The last wheel of a reducer turns the output shaft with 3,400 N m, and with 5,000 N m when the driven damper jams. Take the shaft's shoulder as datum. The wheel's seat is 72 mm in diameter and runs 55 mm from there, with a 20 by 12 by 50 mm round-ended key sunk 7.5 mm; a spacer of 82 mm outside diameter clamps the wheel's other face. Its pinion has 12 teeth of module 4, a 10 degree right-hand helix and +0.4 profile shift, lies 132.0 mm away and spans -19 to 59 mm. The ratio must be close to 4.4. The wheel enters the case through a window 106 by 288 mm, and the roof is 115 mm above the axis. It runs in oil; we build 150 a year.

Fifty-three teeth give 4.42 to 1. Their helix is left-hand, to mesh with the pinion's. A shift of -0.4 cancels the pinion's and keeps the 132.0 mm centres. The tip diameter is 220 mm, 5 mm under the roof, and the 56 mm face passes the window edge-on.

At 3,400 N m the teeth carry 31.6 kN, about 1,500 MPa in contact. That calls for 16MnCr5, hobbed and case-hardened.

The key can't carry the torque: 94 kN on its 30 mm straight length, 4.5 mm high, would be 700 MPa. So the bore is 71.91 mm, a press fit with 0.09 mm of interference. With friction of 0.12 it holds about 5,600 N m, more than the jam, and the key backs it up. The blank is a plain disc without a separate hub, so all but 1 mm of its 56 mm face grips the shaft. It stands 1 mm past the seat, so the spacer bears on the wheel and not on the shaft's step.

CAD program (FreeCAD, mm):

```python
"""Output wheel. Z is its axis; the shaft's shoulder lies at z = 6, and the seat runs from there toward -Z."""

import math
import FreeCAD as App
import Part
from FreeCAD import Vector


class Gear:
    def __init__(self, module, teeth, shift, helix, backlash, start, end):
        self.module, self.teeth, self.shift, self.helix = module, teeth, shift, helix
        self.backlash, self.start, self.end = backlash, start, end


class Key:
    def __init__(self, width, in_hub):
        self.width, self.in_hub = width, in_hub


EDGE = 0.5  # lead-in on turned corners
PRESSURE_ANGLE = 20
OUTPUT_WHEEL = Gear(4, 53, -0.4, -10, 0.2, -50, 6)
OUTPUT_KEY = Key(20, 4.9)
OUTPUT_BORE = 71.91


def polar(radius, angle):
    return radius * math.cos(math.radians(angle)), radius * math.sin(math.radians(angle))


def bore_core(d, start, end, edge=EDGE):
    """The round that is cut for the bore, flared at both ends for the chamfers."""
    r = d / 2
    contour = [(0, start), (r + edge, start), (r, start + edge), (r, end - edge), (r + edge, end), (0, end), (0, start)]
    section = Part.Face(Part.makePolygon([Vector(x, 0, z) for x, z in contour]))
    return section.revolve(Vector(0, 0, 0), Vector(0, 0, 1), 360)


def key_slot(key, bore, start, end):
    return Part.makeBox(bore / 2 + key.in_hub, key.width, end - start, Vector(0, -key.width / 2, start))


def pitch_radius(gear):
    return gear.module * gear.teeth / 2 / math.cos(math.radians(gear.helix))


def tip_diameter(gear):
    return 2 * (pitch_radius(gear) + gear.module * (1 + gear.shift))


def twist(gear):
    """Degrees that the teeth wind for each millimetre along Z."""
    return math.degrees(math.tan(math.radians(gear.helix)) / pitch_radius(gear))


def involute(angle):
    return math.tan(angle) - angle


def spline(points):
    curve = Part.BSplineCurve()
    curve.interpolate(points)
    return curve.toShape()


def toothed(gear):
    """The helical teeth as a solid; a tooth stands on +X where they start."""
    r, pressure = pitch_radius(gear), math.atan(math.tan(math.radians(PRESSURE_ANGLE)) / math.cos(math.radians(gear.helix)))
    base, tip = r * math.cos(pressure), tip_diameter(gear) / 2
    root, pitch = tip - 2.25 * gear.module, 360 / gear.teeth  # the root lies outside the base circle
    half = (math.pi / 2 + 2 * gear.shift * math.tan(math.radians(PRESSURE_ANGLE))) / gear.teeth - gear.backlash / 2 / r + involute(pressure)
    flank = [(q, math.degrees(half - involute(math.acos(base / q)))) for q in (root + (tip - root) * s for s in (0, 0.12, 0.35, 0.65, 1))]
    foot, crest, edges = flank[0][1], flank[-1][1], []
    for middle in (pitch * k for k in range(gear.teeth)):
        spot = lambda q, a: Vector(*polar(q, middle + a), gear.start)
        edges.append(spline([spot(q, -a) for q, a in flank]))
        edges.append(Part.Arc(spot(tip, -crest), spot(tip, 0), spot(tip, crest)).toShape())
        edges.append(spline([spot(q, a) for q, a in reversed(flank)]))
        edges.append(Part.Arc(spot(root, foot), spot(root, pitch / 2), spot(root, pitch - foot)).toShape())

    # sweep straight along Z, turned by a helix
    width = gear.end - gear.start
    spine = Part.Wire([Part.makeLine(Vector(0, 0, gear.start), Vector(0, 0, gear.end))])
    helix = Part.makeHelix(360 / abs(twist(gear)), width, r, 0, twist(gear) < 0)
    helix.translate(Vector(0, 0, gear.start))
    sweep = Part.BRepOffsetAPI.MakePipeShell(spine)
    sweep.setAuxiliarySpine(helix, True, 0)
    sweep.add(Part.Wire(edges), False, False)
    sweep.build()
    sweep.makeSolid()
    return sweep.shape()


gear = OUTPUT_WHEEL
bore = OUTPUT_BORE
key = OUTPUT_KEY

piece = toothed(gear)
piece = piece.cut(bore_core(bore, gear.start, gear.end))
piece = piece.cut(key_slot(key, bore, gear.start, gear.end))

result = piece
Part.show(result)
```
